A palletizing robot stands on this plate, the top of its welded pedestal, and has to return to the same spot each time it is refitted. From the plate's centre, the robot's four feet, each 144 mm across, lie at ±280 mm both ways; their M24 bolts reach 36 mm below the feet, sleeves of 35 mm diameter stand 6 mm out of two opposite feet, and M16 jacking bolts press down at ±262, ±336. Underneath are a column of 508 mm outside diameter and four diagonal gussets that end at 364 mm radius. A run into the arm's stops tips the robot with 18.4 kN m. Make 1,000 a year.

The plate needs flat seats, deep threads and stiffness outside the column. It is plasma-cut from 31.75 mm S235, which welds easily, as an 820 mm square with its edges chamfered 1.5 mm.

Welding warps it, so seats, sleeve bores and threads are machined afterwards. Four seats are milled 1 mm deep into one plane. At 156 mm they hold the feet and also the jacking bolts' tips.

Tipped over a corner, one bolt pulls 18.4 / 0.792 = 23 kN, 142 mm outside the column. A strip as wide as the seat then sees 134 MPa, even before the gussets help. Under the two sleeve bores, 6 mm deep, 24.75 mm of M24 thread remains, one full diameter.

A 400 mm hole in the middle, inside the column, saves 31 kg.

CAD program (CadQuery, mm):

```python
"""Top plate."""

import cadquery as cq

LEAD_IN = 0.8
PLATE_EDGE = 1.5


def corners(x, y):
    return [(x, y), (-x, y), (-x, -y), (x, -y)]


FOOT = 280
GUIDED_FEET = corners(FOOT, FOOT)[::2]
GUIDE_D = 35
GUIDE_DOWN = 6

TOP_PLATE = 31.75
FOOT_SEAT = TOP_PLATE - 1  # four seats are milled into one plane after welding


def pedestal_blank():
    return (
        cq.Workplane("XY")
        .box(820, 820, TOP_PLATE, centered=(True, True, False))
        .edges("|Z")
        .fillet(20)
        .faces("|Z")
        .edges()
        .chamfer(PLATE_EDGE)
        .circle(200)
        .cutThruAll()
    )


flat = pedestal_blank().copyWorkplane(cq.Workplane("XY", origin=(0, 0, FOOT_SEAT)))

# foot seats
flat = flat.pushPoints(corners(FOOT, FOOT)).circle(156 / 2).cutBlind(TOP_PLATE - FOOT_SEAT)

# guide sleeves
flat = (
    flat.pushPoints(GUIDED_FEET)
    .circle(GUIDE_D / 2)
    .cutBlind(-GUIDE_DOWN)
    .edges("%CIRCLE")
    .filter(lambda e: abs(e.radius() - GUIDE_D / 2) < 0.01 and abs(e.Center().z - FOOT_SEAT) < 0.01)
    .chamfer(LEAD_IN)
)

# robot bolts
flat = flat.pushPoints(corners(FOOT, FOOT)).circle(24 / 2).cutBlind(-FOOT_SEAT)

result = flat
```
